Cables rise through a fixed steel tube in the middle of a robot's base, and twist as the robot turns 155 degrees either way. They must not rub on the steel.

- The tube is 164 mm long, 65 mm outside and 57.15 mm inside, with 1 mm chamfers at both ends of the bore.
- The bundle needs a clear way of 50 mm.
- Cables bend outward over the tube's top end, so that edge matters most.
- Below the tube there is free room; above it, 10 mm may be used. Nothing may stick out past the tube's outside, where a seal runs.
- The lining goes in from above, without tools or glue, and can be renewed.
- Need: 300 a year, in a dry place.

A nylon sleeve suits cables that slide and twist. At 300 a year I print it from PA12 powder, since a mould for a part with barbs would hardly pay.

The wall is 2 mm, with 0.4 mm of play in the tube, which leaves a 52.75 mm way. At the top the sleeve swells into a round bead, 5.5 mm high, that lies on the tube's end. Cables bend over its curve and not over an edge. The bead is 63.75 mm across, inside the tube's 65.

Four slots, each 2 mm wide, split the foot into fingers 29 mm long. Barbs on them stand 0.7 mm beyond the bore. Going in, the fingers bend by that much, at about 2% strain, and spring out under the tube.

The barbs catch on the bore's chamfer after half a millimetre of lift. As that is a slope, a hard pull frees the sleeve again, so it can be renewed from above.

The model, in OpenSCAD:

```openscad
// J1 liner.

$fn = 180;

LINER_PLAY = 0.4;
LINER_BARB = 0.7;
wall = 2;
bead = 5.5;

bore = 57.15;
low = -8;
high = 156;
outer = (bore - LINER_PLAY) / 2;
inner = outer - wall;
barb = bore / 2 + LINER_BARB;
foot = low - 0.2;

// A quarter turn about (x, y), counterclockwise from the angle start.
function arc(x, y, r, start, steps = 24) =
    [for (k = [0 : steps]) let (a = start + 90 * k / steps) [x + r * cos(a), y + r * sin(a)]];

module oblong(x0, x1, y0, y1, r) {
    offset(r = r) offset(delta = -r)
        translate([x0, y0]) square([x1 - x0, y1 - y0]);
}

// An end view (y, z) drawn out from x0 to x1.
module along(x0, x1) {
    translate([x0, 0, 0]) rotate([90, 0, 90])
        linear_extrude(height = x1 - x0) children();
}

// A half section (radius, z), turned about z.
module spun(points) {
    rotate_extrude() polygon(points);
}

module sleeve() {
    foot_r = 0.7 * wall;
    rim_r = 0.25 * bead;
    mouth_r = 0.7 * bead;

    difference() {
        spun(concat(
            arc(inner + foot_r, foot - 4 + foot_r, foot_r, 180),
            [
                [outer, foot - 4],
                [barb, foot - 1],
                [barb, foot],
                [outer, foot],
                [outer, high],
                [inner + bead, high]
            ],
            arc(inner + bead - rim_r, high + bead - rim_r, rim_r, 0),
            arc(inner + mouth_r, high + bead - mouth_r, mouth_r, 90)
        ));
        for (angle = [0, 90])
            rotate([0, 0, angle])
                along(-bore, bore) oblong(-1, 1, foot - 6, foot + 25, 0.9);
    }
}

sleeve();
```
